Twenty bottles, hanging as a block 440 × 348 mm, are lowered through a funnel into an open carton. This part forms one long side of the funnel; y is measured from its centre.
- It mounts on a level frame 580 mm long, around an opening whose mouth edge is to lie at y 202. M6 threads stand at y 226, 300 mm apart.
- The carton's inner wall is at y 181.
- The funnel's end walls slope in to 227 mm from the centre, lengthwise; this part must clear them.
- Bottles may brush it at every cycle and must not be scratched.
- Wet cleaning. 80 a year.

The flap must catch a slightly misplaced block and deliver it inside the carton's wall. One bend does it: a flat flange for the screws and a lip sloping inward at 20° from vertical.

The lip drops 60 mm and brings its inner edge to y 179, just inside the carton wall, with nearly 5 mm to the bottles. At the mouth there are 28 mm to spare.

Stainless 304, 1.5 mm thick, needs no paint for bottles to rub off. It is laser cut and folded on a 2 mm inside radius. The flange is 580 mm long, like the frame, and 40 mm wide. The lip is only 442 mm long, so its ends stay about 6 mm clear of the end walls where those come closest. The screw holes are 6.6 mm, which leaves a little room to align the flap.

The lip's lower edge and ends come square and sharp from the laser, just where bottles slide past, and left so they would scratch them. These edges are therefore rounded to 0.5 mm on the bottles' side and polished smooth.

The part in CadQuery (millimetres):

```python
"""Long flap. Here y 0 is the mouth edge, 202 from the funnel's centre, with +y outward; z 0 is the flange's underside."""

import math
import cadquery as cq

CLEAR = {4: 4.5, 5: 5.5, 6: 6.6, 8: 9, 10: 11, 12: 13.5, 14: 15.5, 16: 17.5}
FRAME_W = 580
FUNNEL, FLAP_T, FLAP_DROP, FLAP_SLOPE, FLAP_FLANGE = (500, 404), 1.5, 60, 20, 40


def tan(degrees):
    return math.tan(math.radians(degrees))


FLAP_SCREW_OUT, FLAP_SCREW_SPAN = 24, 300
LIP_ROUND = 0.5  # on the edges that bottles slide past, which are then polished smooth
BEND_R = 2  # inside radius

lip = FUNNEL[0] - 58
flange = FRAME_W
notch = 4  # beside the lip, the flange starts this far out

reach = FLAP_DROP * tan(FLAP_SLOPE)
slope = math.radians(FLAP_SLOPE)
corner = -FLAP_T * tan((90 - FLAP_SLOPE) / 2)  # y of the bend's outer corner

# the bent lip
body = (
    cq.Workplane("YZ", origin=(-lip / 2, 0, 0))
    .polyline(
        [
            (-reach, -FLAP_DROP),
            (0, 0),
            (notch, 0),
            (notch, FLAP_T),
            (corner, FLAP_T),
            (-reach - FLAP_T * math.cos(slope), -FLAP_DROP + FLAP_T * math.sin(slope)),
        ]
    )
    .close()
    .extrude(lip)
)
body = body.edges(cq.selectors.NearestToPointSelector((0, 0, 0))).fillet(BEND_R)
body = body.edges(cq.selectors.NearestToPointSelector((0, corner, FLAP_T))).fillet(BEND_R + FLAP_T)

bottle_side = body.faces(">>Y[1]")  # the first is the narrow face under the lip
body = bottle_side.edges("not >Z").fillet(LIP_ROUND)  # the lower edge and both ends

# the flange and its screw holes
body = body.union(
    cq.Workplane("XY")
    .box(flange, FLAP_FLANGE - notch, FLAP_T, centered=(True, False, False))
    .translate((0, notch, 0))
)
screws = (
    cq.Workplane("XY")
    .pushPoints([(x, FLAP_SCREW_OUT) for x in (-FLAP_SCREW_SPAN / 2, FLAP_SCREW_SPAN / 2)])
    .circle(CLEAR[6] / 2)
    .extrude(FLAP_T)
)

result = body.cut(screws)
```
